- Closes the cable channel along the side of a robot's forearm tube; fitters open it to reach motor leads.
- Datum: the single M6 thread at the elbow end. Distances run towards the wrist.
- Four more M6 threads: at 180 and 285, each 27 to either side.
- Channel opening: from 19 to 298; 62 wide as far as 163, then narrowing to 34.
- The flat land round it is about 80 wide and starts at −21, with corners of about 35 mm radius there. A step 20 high crosses at 318.
- Hoses outside may rub over it; weight here costs payload.
- Slurry and dust outside, cables inside.
- One per robot, 1,500 a year.

Hoses rub over this cover, so the screw heads should not stand up. That sets the thickness: 8 mm, with counterbores 12 across and 5 deep, leaves 3 mm under each head. Ordinary M6 cap heads are 6 mm high, so they would stand 1 mm proud and hoses would chafe on them. The cover is therefore held by low-head screws M6 × 12 (DIN 7984): their heads are 4 mm high and lie 1 mm below the face.

In steel such a plate would weigh about 1.5 kg; in 6061 it is 0.5 kg. It is stiff enough over the 62 mm opening to sit flat in sealant with five screws.

The outline is 326 × 76 mm. It overlaps the opening by 7 mm or more at the sides and stops 11 mm short of the step. The elbow end has 34 mm corners to follow the land. Laser cutting gives the outline and counterboring follows. Both faces get a 0.4 mm chamfer, and paint protects it from slurry.

The part in CadQuery (millimetres):

```python
"""Tube cover. X runs towards the wrist and is 327 at the brief's datum; Z = 0 is the face that lies on the land."""

import cadquery as cq

SHEET_BREAK = 0.4

TUBE_COVER_T = 8
TUBE_COVER = [(308, -38), (634, -38), (634, 38), (308, 38)]
TUBE_COVER_SCREWS = [(327, 0), (507, -27), (507, 27), (612, -27), (612, 27)]

result = (
    cq.Workplane("XY")
    .polyline(TUBE_COVER)
    .close()
    .extrude(TUBE_COVER_T)
    .edges("|Z and <X")
    .fillet(34)
    .edges("|Z and >X")
    .fillet(10)
    .faces("|Z")
    .edges()
    .chamfer(SHEET_BREAK)
    .faces(">Z")
    .workplane(origin=(0, 0, 0))
    .pushPoints(TUBE_COVER_SCREWS)
    .cboreHole(6.6, 12, 5)  # low heads, 4 high, stay below the face
)
```
